Two lengthwise members carry the ends of a robot gripper's frame out from its central deck, so 600 a year are needed. Taking the gripper's middle as datum, each stands upright against the edge of the deck and its cross plates, which reach 195 mm either way and from 78 to 240 mm below the robot's flange, and runs out to end plates whose inner faces are at 536 mm and which there span 105 to 240 mm below the flange. Each end brings down about 0.7 kN at rest from layer, jaws and guides, and is pushed sideways with about 0.57 kN when the robot swings them at 8 m/s²; everything gets splashed and counts against the robot's payload.

At rest the load bends the member upright, in its own plane, and for that a thin plate on edge is enough: 4 mm stainless 304, laser-cut, 1,072 mm long.

Its depth follows the moment. It is 162 mm over the deck's length, where the moment is greatest, and falls to 124 mm at the ends, so it meets the cross plates at their full height.

Two triangular windows in each wing save weight and leave a diagonal strut between them, so the wing works like a truss. At the inner window, 290 mm from the middle, 0.7 kN × 246 mm = 170 N m divides over chords 118 mm apart. That is 1.4 kN in each, or about 11 MPa.

Sideways the plate alone would be too weak. A swing would bend each wing across its 4 mm. Even if the end plate keeps the tip from turning, 0.57 kN × 110 mm = 63 N m would fall on the outer window, where the strips above and below, 43 mm together, have a section modulus of 114 mm³. That is about 550 MPa, and 304 yields near 210 MPa.

So each wing has a 40 × 4 mm flat, welded level to its inner face in the corner with the cross plate. It runs inward to the middle of the end plate, where it meets the other member's flat; when the frame is welded, it is joined to that flat and to both plates. A swing then only pushes and pulls: 0.57 kN × 390 / 190 = 1.2 kN in each flat, or about 7 MPa, and even on hinged ends a flat would buckle only at about 2.7 kN. Each end of the frame has its own pair, so they also hold when the flange turns and the ends are pushed opposite ways. The flats lie 112 to 116 mm below the flange, clear of the jaws' cylinders, and add 0.9 kg to each member.

The windows' corners have a 9 mm radius, so no crack starts there. A 50 mm hole sits at the middle. Plate and flats are laser-cut from the same 4 mm sheet, without bends or machining.

The model, in CadQuery:

```python
"""Keel with its two braces, drawn lying flat: X runs along the frame from the gripper's middle, Y is the height from the robot's flange, and Z is the plate's thickness. The braces reach toward -Z, into the frame."""

import cadquery as cq

ADAPTER_HEIGHT = 78
FRAME = (930, 1080)
FRAME_PLATE = 4
CROSS_PLATE = 5
FRAME_EDGE = -116
FRAME_SOLE = -240
DECK_SIDE = 380
FRAME_TOP = -ADAPTER_HEIGHT
FRAME_INSIDE = FRAME[1] / 2 - FRAME_PLATE
PISTON_Z = -175
CYLINDER_Y = DECK_SIDE / 2 + CROSS_PLATE
half = FRAME_INSIDE
crown = CYLINDER_Y
top = FRAME_TOP
reach = DECK_SIDE / 2  # from the keel's inner face to the frame's middle
along, across = 41, 23  # a brace's ends, along the keel and along the cross plate: they make it 40 wide
brace = [(crown + 10, 0), (crown + along, 0), (half, reach - across), (half, reach), (half - along, reach), (crown, across), (crown, 10)]  # its corner clears the cross plate's seam

plate = (
    cq.Workplane("XY")
    .polyline([(-half, FRAME_SOLE), (half, FRAME_SOLE), (half, FRAME_EDGE), (crown, top), (-crown, top), (-half, FRAME_EDGE)])
    .close()
    .moveTo(0, PISTON_Z)
    .circle(25)
    .extrude(FRAME_PLATE)
)
for corners in (((half - 60, -140), (half - 200, -210), (half - 45, -210)), ((half - 125, -138), (half - 250, -132), (half - 250, -199))):
    window = cq.Workplane("XY").polyline(corners).close().offset2D(9).extrude(FRAME_PLATE)
    plate = plate.cut(window).cut(window.mirror("YZ"))

# Level braces, from the corners at the cross plates to the middles of the end plates: they take the push of a swing
level = cq.Plane(origin=(0, FRAME_EDGE, 0), xDir=(1, 0, 0), normal=(0, 1, 0))
right_brace = cq.Workplane(level).polyline(brace).close().extrude(FRAME_PLATE)
plate = plate.union(right_brace).union(right_brace.mirror("YZ"))

result = plate
```
